Each pole of a 125 A breaker needs a conductor from its outgoing terminal that also heats the overload bimetal and works the magnetic trip. 400,000 a year.

Positions (toward the terminal, up) in mm are from an M3 screw that comes up through the floor.

- Terminal: M8 bolt at 23.3, top face 18 up, 10 N m, cable pull 236 N. Two fixed keys, 11.4 apart, stand 4.5 to 6.7 inward of the bolt.
- Heater: about 0.22 mΩ, passing once through a steel yoke 17 wide and 2 thick, between 6.5 and 20 up.
- Bimetal: 8.5 wide, standing upright at 5.9, joined from 4.5 to 9.5 up.
- Armature: 12.6 wide at its 2.5 mm pin, stepped down to 1.7 at one end, at (−0.5, 28.5), with a plate 17 wide below. It must rest 13° open and touch no steel there.
- A 25 mm² braid joins at −7.
- The bay is 20.3 wide.

The strap must conduct and yet give a set amount of heat. Brass does both at a sturdy section: 10 × 2 mm has about 0.22 mΩ over its length and gives 125² × 0.22 mΩ = 3.4 W. It is stamped in one blank, bent and silvered.

From the terminal the strap rises, turns over and runs down to a foot on the floor. The descending limb passes through the yoke and has the bimetal on its face. The limbs are 3.2 mm apart, so the yoke's 2 mm back fits between them with 1.2 mm to spare.

Ears 17.2 mm apart outside carry the armature's pin. Fingers below them stop its plate at 13°. Being brass, they draw no flux that would hold the armature back.

The terminal widens to 14.4 mm. Its edge notches fit the fixed keys, which take the cable's pull and the bolt's torque, so the M3 screw does not. That screw threads straight into the 2 mm foot.

The part in OpenSCAD (millimetres):

```openscad
// Load strap. Brass, narrowed to a heater of 0.22 milliohm. Its ears carry the armature, which rests on their fingers, clear of all steel.
// u (y) runs away from the terminal and h (z) up; the brief's zero, the M3 screw at the floor, is at u = -34.5, h = 6.

$fn = 96;
eps = 0.01;

PAD = 6;
BOLT_U = 57.8;
TERMINAL = 24;
KEY_X = 5.6;
KEY_U = [51, 53.4];
STRAP_W = 14.4;
STRAP_T = 2.5;
STRAP_END = 64.6;
RISER_U = 47.6;
SHOULDER = 0.4;
HEATER_W = 10;
HEATER_T = 2;
HEATER_R = 1.6;
HEATER_TOP = 40;
HEATER_SCREW_U = -34.5;
HEATER_END = -24.5;
HEATER_U = HEATER_T + 2 * HEATER_R - RISER_U;  // its back face
POLE_U = -38.1;
EAR_X = HEATER_W / 2 + HEATER_R + HEATER_T;
ARMATURE = [-34, 34.5];
ARMATURE_T = 1.5;
SMALL_HOLE_D = 2.65;
PULL_IN = 13;

function turned(point, angle) =
    [point.x * cos(angle) - point.y * sin(angle),
     point.x * sin(angle) + point.y * cos(angle)];

function arc(centre, r, from, to) =
    let (n = ceil(abs(to - from) / 360 * $fn))
    [for (i = [0:n]) let (a = from + (to - from) * i / n) centre + r * [cos(a), sin(a)]];

// The corner at p, rounded, on the way from a to b.
function fillet(a, p, b, r) =
    let (
        u = (a - p) / norm(a - p),
        v = (b - p) / norm(b - p),
        half = acos(u * v) / 2,
        centre = p + (u + v) / norm(u + v) * r / sin(half),
        start = p + u * r / tan(half) - centre,
        from = atan2(start.y, start.x),
        sweep = (180 - 2 * half) * (cross(u, v) < 0 ? 1 : -1)
    )
    arc(centre, r, from, from + sweep);

// A side view (u, h), extruded across.
module side(x0, x1) {
    translate([x0, 0, 0]) rotate([90, 0, 90]) linear_extrude(x1 - x0) children();
}

// A cylinder across, about the point (u, h).
module rod(centre, d, x0, x1) {
    side(x0, x1) translate(centre) circle(d = d);
}

// For a shouldered pin: its body passes the left wall, its tail the right one.
module pin_holes(centre, d, half) {
    rod(centre, d, -half - eps, 0);
    rod(centre, d - 2 * SHOULDER, 0, half + eps);
}

// The bolt's hole and the notches for the keys.
module terminal_cuts() {
    translate([0, -BOLT_U, TERMINAL - STRAP_T]) cylinder(d = 8.4, h = STRAP_T + eps);
    for (x = [KEY_X, -STRAP_W])
        translate([x, -KEY_U[1], TERMINAL - STRAP_T])
            cube([STRAP_W - KEY_X, KEY_U[1] - KEY_U[0], STRAP_T + eps]);
}

t = HEATER_T;
r = HEATER_R;
back = HEATER_U;
top = HEATER_TOP;
low = ARMATURE.y - 3.5;
high = ARMATURE.y + 3.3;
front = ARMATURE.x + 3;
rest = [for (h = [-3, -11.5]) ARMATURE + turned([POLE_U + ARMATURE_T - ARMATURE.x, h], PULL_IN)];

// The strip from the terminal up, over the hairpin and down to the pad.
module view() {
    riser_bend = [-RISER_U - r, TERMINAL + r];
    hairpin = [back - r, top];
    pad_bend = [back + t + r, PAD + t + r];
    polygon(concat(
        [[-STRAP_END, TERMINAL - t]],
        arc(riser_bend, r + t, -90, 0),
        arc(hairpin, r, 180, 0),
        arc(pad_bend, r + t, 180, 270),
        [[HEATER_END, PAD], [HEATER_END, PAD + t]],
        arc(pad_bend, r, 270, 180),
        arc(hairpin, r + t, 0, 180),
        arc(riser_bend, r, 0, -90),
        [[-STRAP_END, TERMINAL]]
    ));
}

// A U in plan, its web at the heater's back face.
module channel() {
    x = EAR_X - r - t;
    u = back + r + t;
    linear_extrude(70) polygon(concat(
        [[EAR_X, 0], [EAR_X - t, 0]],
        arc([x, u], r, 0, -90),
        arc([-x, u], r, -90, -180),
        [[t - EAR_X, 0], [-EAR_X, 0]],
        arc([-x, u], r + t, -180, -90),
        arc([x, u], r + t, -90, 0)
    ));
}

// The ears' side view, with the fingers below.
module ear_view() {
    a = [back - 1, low];
    b = [rest[0].x, low];
    c = rest[1];
    d = [front, rest[1].y];
    e = [front, high];
    f = [back - 1, high];
    polygon(concat(
        [a],
        fillet(a, b, c, 1),
        fillet(b, c, d, 1),
        fillet(c, d, e, 1),
        fillet(d, e, f, 2.5),
        [f]
    ));
}

module ears() {
    difference() {
        intersection() {
            channel();
            side(-EAR_X - 1, EAR_X + 1) ear_view();
        }
        pin_holes(ARMATURE, SMALL_HOLE_D, EAR_X);
    }
}

difference() {
    union() {
        ears();
        side(-HEATER_W / 2, HEATER_W / 2) view();
        translate([-STRAP_W / 2, -STRAP_END, TERMINAL - t])
            cube([STRAP_W, STRAP_END - RISER_U - r, t]);
    }
    terminal_cuts();
    translate([0, HEATER_SCREW_U, PAD - eps]) cylinder(d = 3, h = t + 2 * eps);  // M3
}
```
